- Upright of a corner piece that drops over a post and carries one end of a crossbar above a grooming table.
- Datum: its top end.
- Post: 22 mm square stainless tube, entering from below and removable by hand.
- The crossbar, up to 25 mm square, meets the inner face at the top. A 20 mm square brace meets the same face at 45°, its centre line about 110 mm below the datum.
- A push-in plug closes the top; its skirt reaches 10 mm down and meets the post.
- A hand screw on the outer side clamps the post, through an M8 weld nut with a 10.4 mm collar.
- Load with both tethers pulled: 250 N down and up to 65 N·m at the corner.
- Wet hands, hair and disinfectant.
- 6,000 a year.

It has to slide over a 22 mm post, so I look for a stock tube with a close bore. 25 x 25 x 1.2 mm leaves 22.6 mm, or 0.3 mm a side. A 1.5 mm wall would leave 22.0 mm and no play at all. The material is stainless 304, polished after TIG welding, because paint would scrape off in use.

The length is 138 mm. The brace's foot ends about 125 mm below the top, which leaves 13 mm for its weld. The post then reaches 128 mm into the leg, so 65 N·m becomes a couple of only about 510 N at the ends of the overlap.

A 10.5 mm hole for the weld nut goes through the outer wall, 92 mm below the top and away from the brace. Even if that weakened section took the whole 65 N·m, it would see about 110 MPa. The tube is otherwise sawn square and left plain.

The model, in FreeCAD:

```python
"""Leg, lying along x with the origin at its middle: its top end is at +x and its outer side at +z."""

import FreeCAD as App
import Part
from FreeCAD import Vector

SLEEVE_TUBE = (25, 25, 1.2, 2.4)
KNOB_NUT_HOLE = 10.5
LEG_L = 138
LEG_KNOB_DROP = 92
LEG_AT = LEG_L / 2 - LEG_KNOB_DROP


def rounded_bar(length, w, h, r):
    """A solid bar along x, centred on the origin, with its long edges rounded."""
    bar = Part.makeBox(length, w, h, Vector(-length / 2, -w / 2, -h / 2))
    long_edges = [
        e for e in bar.Edges if abs(e.Vertexes[0].X - e.Vertexes[1].X) > 1e-6
    ]
    return bar.makeFillet(r, long_edges)


def tube(section, length):
    """A length of rectangular tube along x."""
    w, h, wall, r = section
    outer = rounded_bar(length, w, h, r)
    inner = rounded_bar(length, w - 2 * wall, h - 2 * wall, r - wall)
    return outer.cut(inner)


section = SLEEVE_TUBE
length = LEG_L
at = LEG_AT
hole = KNOB_NUT_HOLE

knob_hole = Part.makeCylinder(
    hole / 2, 5, Vector(at, 0, section[1] / 2), Vector(0, 0, -1)
)

result = tube(section, length).cut(knob_hole)
Part.show(result)
```
